Two of these per robot, 200 a year, hold the front apron of an ASA body shell to an M5 screw that rises through an 18 mm rubber bush. Measured from the screw's axis and the bush's top, a bumper rail stands in the way: its back is 15.3 mm ahead and its top 20 mm up. The apron begins 22.5 mm up. Its inner face is an arc of 182.7 mm radius, whose level axis lies 152 mm behind the screw and 16.5 mm up. The apron is bowed in plan: at each screw it faces 2.2° outward from straight ahead, and the block is turned to match. The load is 17 N in a 3 g shock, and the screw comes out whenever the body is lifted.

The screw is behind the bumper's rail and the apron is in front of it, so the block must reach over the rail. It rises over the screw, stays 4 mm behind the rail, and turns forward at 23 mm, which leaves 3 mm above the rail. From there it reaches 30 mm ahead of the axis.

The front is milled to a 182.6 mm arc, 0.1 mm inside the apron for the cement. It is 27 mm high and 24 mm wide: 650 mm² of bond. I use ASA, like the shell, so that solvent cement joins them.

The back slopes from 14 mm to the full 50 mm, along the path of the load. At the inner corner, rounded to 6 mm, about 13 mm of plastic remains. There 17 N at 30 mm gives 0.5 N m and less than 1 MPa.

A 6 × 11 mm hole in the foot takes an M5 insert, since a plastic thread would wear.

The part in CadQuery (millimetres):

```python
"""Apron block."""

import math
import cadquery as cq


def cos(angle):
    return math.cos(math.radians(angle))


SHELL_WALL = 3.3
APRON_Z = 166
FENDER_Z = 160
FENDER_R = 173
APRON_R = 188
CREASE_X = 286
FRAME_Z = 108
TUBE_H = 30
FLOOR_T = 3.04
UNDER_Z = FRAME_Z + TUBE_H
FLOOR_Z = UNDER_Z + FLOOR_T
BLOCK_W = 24
BLOCK_H = 25
BOND = 0.1
APRON_SCREWS, APRON_BLOCK_Y = (105, -105), -152
BUSH_GAP = 2.5
BLOCK_Z = FLOOR_Z + BUSH_GAP

INSERT_HOLE = (6, 11)  # for an M5 heat-set insert
CROWN_R = (CREASE_X**2 + (APRON_R - FENDER_R) ** 2) / (2 * (APRON_R - FENDER_R))
APRON_TURN = math.degrees(math.asin(APRON_SCREWS[0] / CROWN_R))


def apron_block():
    """Reaches over the bumper to the apron's arc."""
    foot, r = APRON_Z + 0.5 - BLOCK_Z, APRON_R - CROWN_R * (1 - cos(APRON_TURN)) - SHELL_WALL - BOND
    block = (
        cq.Workplane("XZ")
        .moveTo(-9, 0)
        .lineTo(11, 0)
        .lineTo(11, foot - 6)
        .tangentArcPoint((11 + 6, foot), relative=False)
        .lineTo(45, foot)
        .lineTo(45, 2 * BLOCK_H)
        .lineTo(18, 2 * BLOCK_H)
        .lineTo(-9, 14)
        .close()
        .extrude(BLOCK_W / 2, both=True)
    )
    apron = (
        cq.Workplane("XZ")
        .moveTo(APRON_BLOCK_Y, FENDER_Z - BLOCK_Z)
        .circle(r)
        .extrude(BLOCK_W, both=True)
    )
    return block.intersect(apron)


d, depth = INSERT_HOLE
result = apron_block().cut(cq.Workplane("XY").circle(d / 2).extrude(depth))
```
